Body of a pneumatic three-jaw gripper: it is the air cylinder and guides the jaws. Datum: the axis and the mounting plane z = 0; jaws at 0, 120 and 240 degrees.

- Rear cover: joint at z = 3, spigot 35.9 mm to z = 5.2, nine M3 screws on a 44 mm circle at 0, ±40, ±76, ±104 and ±136 degrees.
- Piston: rim 34.75 mm; its seal travels from z = 6.4 to 13; front stop at z = 13.4.
- Stem 10.94 mm, sealed by a 1.78 mm X-ring, leads to a wedge head in front of z = 19.2 with three flats 10.87 mm from the axis.
- Jaws: shoulders 14 × 5.94 mm, underside z = 21.53; neck 6.94 mm wide, through the front face at z = 33.
- Adapter bolts at 60, 180 and 300 degrees on 45 mm: M4 from behind or M3 from the front. Its two 3 mm dowels, at 90 and 270 degrees on 47 mm, pass through the cover.
- Two M5 side fittings; 8 bar.
- Gasket round the spigot: 39.2 mm across, 1.3 mm thick, squeezed to 1 mm; it has 5.8 mm ears at the cover's two air holes, 21 mm from the axis at 158 and 202 degrees.
- Cover pin: 2 mm, pressed in at 20 degrees on 45 mm.
- Front plate on z = 33: three M2.5 screws at 60, 180 and 300 degrees on 29 mm.
- Switch brackets at 120 and 240 degrees: they sit 25 mm from the axis from z = 8.6 to 20.2, each on two M2 screws 8.6 mm apart at z = 14.4. Behind z = 8.6 a slit eye 7.6 mm wide reaches in to 24.4 mm from the axis; its clamp screw goes in from the side of the smaller angle.
- Type plate: 20.8 × 5.8 mm, lengthwise along the body at 325 degrees, its middle at z = 14.1.
- Each finger loads its jaw with 400 N radially at z = 39.
- Low mass; 1,500 a year.

The body must be light, airtight and hard where steel slides on it. 7075 bar, hard anodised, gives all three. It is turned first, with the 35 mm bore and 11 mm stem hole in one chucking so that piston and stem share an axis.

The jaw slots and the wedge's pocket are milled in one set-up, which keeps them at 120 degrees to each other. Slots 6 mm high and necks 7 mm wide leave 0.06 mm of play, half of which the hard coat takes; the shoulders have 0.2 mm at each side, so the neck alone guides sideways. Each guide takes 400 × 14.5 = 5.8 N m.

A 4.6 mm wall parts bore and pocket and holds the stem seal. A hub on it is the piston's stop. The bore's mouth widens to 36 mm for the spigot, then narrows at 20 degrees to lead the seal in.

At 52 mm across, 1.5 mm stays outside the M4 threads. Between the jaws, slanted flats and round-ended pockets admit M3 bolt heads from the front.

The model, in FreeCAD:

```python
"""Housing."""

import math
import FreeCAD as App
import Part
from FreeCAD import Vector

BODY_D = 52
BODY_R = BODY_D / 2
COVER_T = 3
FRONT = 33
EDGE = 0.4                      # chamfer on the rims
SEAM = 0.2                      # chamfer on each side of the cover's joint
LEAD = 0.3                      # lead-in on seats, spigots and holes
JAW_ANGLES = (0, 120, 240)
MOUNT_ANGLES = (60, 180, 300)
BRACKET_ANGLES = (120, 240)
CUTBACK_Z, CUTBACK_ANGLE = 21, 30       # slanted flats between the jaws
CUTBACK_EDGE = BODY_R - (FRONT - EDGE - CUTBACK_Z) * math.tan(math.radians(CUTBACK_ANGLE))    # radius at which their chamfer starts
BOLT_POCKET_W, BOLT_POCKET_Z = 6.5, 19.3  # room for the head of an M3 mounting bolt
PITCH = {2: 0.4, 2.5: 0.45, 3: 0.5, 4: 0.7, 5: 0.8}
TAP_DRILL = {d: round(d - p, 2) for d, p in PITCH.items()}
DRILL_POINT = 140
MOUNT_R, MOUNT_THREAD, MOUNT_DEPTH = 22.5, 4, 8
DOWEL_R = 23.5
DOWEL_ANGLES = (90, 270)
DOWEL_D = 3
DOWEL_DEPTH = 5
SCREW_R, SCREW_ANGLES = 22, (0, 40, 76, 104, 136, 224, 256, 284, 320)
SCREW_THREAD, SCREW_DEPTH = 3, 6.2
PIN_R = 22.5
PIN_ANGLE = 20
PIN_D = 2
PIN_DEPTH = 4.5
BORE_D, STEM_D, STROKE = 35, 11, 4.5
SEAL_LEAD, SEAL_LEAD_L = 0.5, 1.4       # 20 degree lead-in for the piston seal
PILOT_D, PILOT_END = BORE_D + 2 * SEAL_LEAD, 5          # the mouth of the bore centres the cover
BOSS_H = 1.4
LAND = 1
HUB_D = 18
DISH = 0.6
GROOVE_W = 2.1
GROOVE_DEPTH = 1.5
PISTON_H = BOSS_H + 2 * LAND + GROOVE_W
PISTON_Z = COVER_T + 1
HUB_Z = PISTON_Z + PISTON_H - DISH + STROKE
RUNOUT_W, RUNOUT_DEPTH = 1, 0.3         # for the hone; port B opens into it, beyond the seal's travel
BORE_END = HUB_Z + RUNOUT_W
WALL_T, STEM_LAND = 4.6, 0.8
WALL_END = BORE_END + WALL_T
STEM_SEAL_Z = HUB_Z + STEM_LAND + GROOVE_W / 2
AIR_R = 21
AIR_A = 158
AIR_B = 202
AIR_D = 2
PORTS = ((AIR_A, 9), (AIR_B, 14.2))     # angle and height of the side ports
PORT_THREAD, PORT_DEPTH = 5, 4.5        # ISO 16030, for M5 fittings with a sealing ring
PORT_DRILLED = PORT_DEPTH + 2 * PITCH[PORT_THREAD]
PORT_SEAT_D, PORT_SEAT_R = 9, 25.5
FEED_D = 1.5                    # from port B into the bore
CHANNEL_FLOOR = PILOT_END - 0.4         # the channel from drilling A ends short of the seal's lead-in
GASKET_SEAT = 1
GASKET_SEAT_D = 39.8
EAR_D = 6.4
SLOT_Z, SLOT_H, SLOT_W, NECK_W = 21.5, 6, 14.4, 7
MOUTH, MOUTH_X = 0.5, 25        # lead-in of the slot's neck
GUIDE_R = 10.9
POCKET_TIP, POCKET_CORNER = 15.5, 3.5
PLATE_SCREW_R = 14.5
PLATE_THREAD = 2.5
PLATE_SCREW_DEPTH = 5
SEAT_X = 25
BRACKET_REAR, BRACKET_FRONT = 8.6, 20.2
BRACKET_THREAD = 2
BRACKET_SCREW_Y = 4.3
BRACKET_SCREW_DEPTH = 4
BRACKET_SCREW_Z = (BRACKET_REAR + BRACKET_FRONT) / 2
TRENCH_X, TRENCH_Y, TRENCH_END, TRENCH_CORNER = 24.2, 4.5, 10, 2.5      # room for the eye's legs, the clamp screw and its key
LABEL_ANGLE, LABEL_Z, LABEL_L, LABEL_W = 325, 14.1, 21.2, 6.2
LABEL_FLOOR = 25.1
ORIGIN, X, Y, Z = Vector(0, 0, 0), Vector(1, 0, 0), Vector(0, 1, 0), Vector(0, 0, 1)


def polar(r, angle):
    return r * math.cos(math.radians(angle)), r * math.sin(math.radians(angle))


def facing_front(r, angles, z):
    """Places on a circle whose z points to the front."""
    return [App.Placement(Vector(*polar(r, a), z), App.Rotation()) for a in angles]


def facing_rear(r, angles, z):
    """Places on a circle whose z points to the rear."""
    return [place * App.Placement(ORIGIN, App.Rotation(X, 180)) for place in facing_front(r, angles, z)]


def facing_out(r, angle, z, y=0):
    """A place on the body's side: its z points outward, its x to the rear."""
    return App.Placement(ORIGIN, App.Rotation(Z, angle)) * App.Placement(Vector(r, y, z), App.Rotation(Y, 90))


def placed(shape, place):
    return shape.transformed(place.toMatrix())


def turn(shape, angle):
    """A copy turned about the body's axis."""
    return shape.rotated(ORIGIN, Z, angle)


def polygon(points):
    return Part.Face(Part.makePolygon(points + points[:1]))


def revolved(profile):
    """A turned solid from (radius, height) points."""
    return polygon([Vector(r, 0, z) for r, z in profile]).revolve(ORIGIN, Z, 360)


def slot(x1, x2, width, height):
    """A round-ended bar on z = 0, with the centres of its ends at x1 and x2."""
    r = width / 2
    outline = Part.Wire([
        Part.makeLine(Vector(x1, -r, 0), Vector(x2, -r, 0)),
        Part.Arc(Vector(x2, -r, 0), Vector(x2 + r, 0, 0), Vector(x2, r, 0)).toShape(),
        Part.makeLine(Vector(x2, r, 0), Vector(x1, r, 0)),
        Part.Arc(Vector(x1, r, 0), Vector(x1 - r, 0, 0), Vector(x1, -r, 0)).toShape(),
    ])
    return Part.Face(outline).extrude(Vector(0, 0, height))


def trefoil(tip, width, angles):
    """Corners of a triangle whose points are cut off to a width, at the distance tip."""
    return [App.Rotation(Z, a).multVec(Vector(tip, side * width / 2, 0)) for a in angles for side in (-1, 1)]


def guide_outline(tip, flank):
    """A trefoil with its points toward the jaws and its sides at the distance flank."""
    return trefoil(tip, 2 * (flank - tip / 2) / math.sin(math.radians(60)), JAW_ANGLES)


def point_height(d):
    return d / 2 / math.tan(math.radians(DRILL_POINT / 2))


def hole(d, depth):
    """A flat-bottomed hole under z = 0."""
    return Part.makeCylinder(d / 2, depth, Vector(0, 0, -depth))


def drilled(d, depth, mouth=0):
    """The room that a drill leaves under z = 0, with its point and a chamfered mouth."""
    rim = [(d / 2 + mouth, 0), (d / 2, -mouth)] if mouth else [(d / 2, 0)]
    return revolved([(0, 0), *rim, (d / 2, -depth), (0, -depth - point_height(d))])


def tapped(d, depth):
    """The room of a blind metric thread under z = 0."""
    return drilled(TAP_DRILL[d], depth + 2 * PITCH[d]).fuse(hole(d, depth)).removeSplitter()


CYLINDER = [(GASKET_SEAT_D / 2, COVER_T), (GASKET_SEAT_D / 2, COVER_T + GASKET_SEAT),
            (PILOT_D / 2 + SEAM, COVER_T + GASKET_SEAT), (PILOT_D / 2, COVER_T + GASKET_SEAT + SEAM), (PILOT_D / 2, PILOT_END),
            (BORE_D / 2, PILOT_END + SEAL_LEAD_L), (BORE_D / 2, HUB_Z), (STEM_D / 2, HUB_Z)]

seal_rear, seal_front = STEM_SEAL_Z - GROOVE_W / 2, STEM_SEAL_Z + GROOVE_W / 2
roof = SLOT_Z + SLOT_H

# Turned body: gasket seat, pilot, bore, dividing wall with the stem's hole and seal groove
# The seam lines are turned to where a trench and the air channel remove them
outside = revolved([(0, COVER_T), (BODY_R - SEAM, COVER_T), (BODY_R, COVER_T + SEAM),
                    (BODY_R, FRONT - EDGE), (BODY_R - EDGE, FRONT), (0, FRONT)])
inside = revolved([(0, COVER_T), *CYLINDER, (STEM_D / 2, seal_rear), (STEM_D / 2 + GROOVE_DEPTH, seal_rear),
                   (STEM_D / 2 + GROOVE_DEPTH, seal_front), (STEM_D / 2, seal_front),
                   (STEM_D / 2, WALL_END - LEAD), (STEM_D / 2 + LEAD, WALL_END), (STEM_D / 2 + LEAD, FRONT), (0, FRONT)])
housing = turn(outside, BRACKET_ANGLES[0]).cut(turn(inside, AIR_A))

# Run-out at the end of the bore, which leaves the hub standing
runout = Part.makeCylinder(BORE_D / 2 + RUNOUT_DEPTH, RUNOUT_W, Vector(0, 0, HUB_Z))
housing = housing.cut(runout.cut(Part.makeCylinder(HUB_D / 2, RUNOUT_W, Vector(0, 0, HUB_Z))))

# Pocket that guides the wedge
pocket = polygon(guide_outline(POCKET_TIP, GUIDE_R)).extrude(Vector(0, 0, FRONT))
pocket = pocket.makeFillet(POCKET_CORNER, [e for e in pocket.Edges if e.BoundBox.ZLength > FRONT / 2])
housing = housing.cut(pocket.translated(Vector(0, 0, WALL_END)))
housing = housing.makeChamfer(LEAD, [e for e in housing.Edges
                                     if e.BoundBox.ZMin > FRONT - LEAD / 2 and e.BoundBox.XMax < POCKET_TIP + 1])

cuts = []

# T-slots; their lips are chamfered, and their mouths flared to lead the jaws in
half = [(SLOT_W / 2, SLOT_Z), (SLOT_W / 2, roof), (NECK_W / 2 + LEAD, roof), (NECK_W / 2, roof + LEAD),
        (NECK_W / 2, FRONT - LEAD), (NECK_W / 2 + LEAD, FRONT)]
t_slot = polygon([Vector(0, y, z) for y, z in half] + [Vector(0, -y, z) for y, z in reversed(half)]).extrude(Vector(BODY_D, 0, 0))
flare = polygon([Vector(MOUTH_X, -NECK_W / 2, roof), Vector(BODY_R, -NECK_W / 2 - MOUTH, roof),
                 Vector(BODY_R, NECK_W / 2 + MOUTH, roof), Vector(MOUTH_X, NECK_W / 2, roof)]).extrude(Vector(0, 0, FRONT))
for angle in JAW_ANGLES:
    cuts += [turn(t_slot, angle), turn(flare, angle)]

# Slanted flats and bolt pockets between the jaws
cutback = polygon([Vector(x, -BODY_R, z) for x, z in (
    (BODY_R, CUTBACK_Z), (BODY_R, FRONT), (CUTBACK_EDGE - EDGE, FRONT), (CUTBACK_EDGE, FRONT - EDGE))]).extrude(Vector(0, 2 * BODY_R, 0))
bolt_pocket = slot(MOUNT_R, 2 * BODY_R - MOUNT_R, BOLT_POCKET_W, FRONT).translated(Vector(0, 0, BOLT_POCKET_Z))
for angle in MOUNT_ANGLES:
    cuts += [turn(cutback, angle), turn(bolt_pocket, angle)]

# Seats for the switch brackets, with a trench for the eye that is open toward the clamp screw
seat = Part.makeBox(BODY_R, BODY_R, SLOT_Z + SLOT_H / 2 - BRACKET_REAR, Vector(SEAT_X, -BODY_R / 2, BRACKET_REAR))
trench = Part.makeBox(BODY_R, BODY_R, 2 * TRENCH_END, Vector(TRENCH_X, TRENCH_Y - BODY_R, -TRENCH_END))
trench = trench.makeFillet(TRENCH_CORNER, [e for e in trench.Edges if e.BoundBox.XLength > BODY_R / 2])
for angle in BRACKET_ANGLES:
    cuts += [turn(seat, angle), turn(trench, angle)]

# Recess for the type plate
label_x = (LABEL_L - LABEL_W) / 2
cuts.append(placed(slot(-label_x, label_x, LABEL_W, BODY_R), facing_out(LABEL_FLOOR, LABEL_ANGLE, LABEL_Z)))

# Ears of the gasket seat, and the channel from drilling A to the rear of the bore
for place in facing_front(AIR_R, (AIR_A, AIR_B), COVER_T):
    cuts.append(placed(Part.makeCylinder(EAR_D / 2, GASKET_SEAT), place))
channel = slot(BORE_D - AIR_R, AIR_R, AIR_D, CHANNEL_FLOOR - COVER_T).translated(Vector(0, 0, COVER_T))
cuts.append(turn(channel, AIR_A))

# Side ports and their drillings
for angle, z in PORTS:
    place = facing_out(PORT_SEAT_R, angle, z)
    cuts += [placed(Part.makeCylinder(PORT_SEAT_D / 2, BODY_R), place),
             placed(hole(PORT_THREAD, PORT_DEPTH), place),
             placed(hole(TAP_DRILL[PORT_THREAD], PORT_DRILLED), place)]
    cuts += [placed(hole(AIR_D, z - COVER_T), p) for p in facing_rear(AIR_R, [angle], COVER_T)]
cuts.append(placed(hole(FEED_D, PORT_SEAT_R - BORE_D / 2 + FEED_D), facing_out(PORT_SEAT_R, *PORTS[1])))

# Mounting, dowel and screw holes
for place in facing_rear(MOUNT_R, MOUNT_ANGLES, COVER_T):
    cuts += [placed(hole(TAP_DRILL[MOUNT_THREAD], BOLT_POCKET_Z), place),
             placed(hole(MOUNT_THREAD, MOUNT_DEPTH), place)]
for tool, places in (
    (drilled(DOWEL_D, DOWEL_DEPTH, LEAD), facing_rear(DOWEL_R, DOWEL_ANGLES, COVER_T)),
    (drilled(PIN_D, PIN_DEPTH, SEAM), facing_rear(PIN_R, [PIN_ANGLE], COVER_T)),
    (tapped(SCREW_THREAD, SCREW_DEPTH), facing_rear(SCREW_R, SCREW_ANGLES, COVER_T)),
    (tapped(PLATE_THREAD, PLATE_SCREW_DEPTH), facing_front(PLATE_SCREW_R, MOUNT_ANGLES, FRONT)),
    (tapped(BRACKET_THREAD, BRACKET_SCREW_DEPTH),
     [facing_out(SEAT_X, a, BRACKET_SCREW_Z, side * BRACKET_SCREW_Y) for a in BRACKET_ANGLES for side in (-1, 1)]),
):
    cuts += [placed(tool, place) for place in places]

for tool in cuts:
    housing = housing.cut(tool)

result = housing.removeSplitter()
Part.show(result)
```
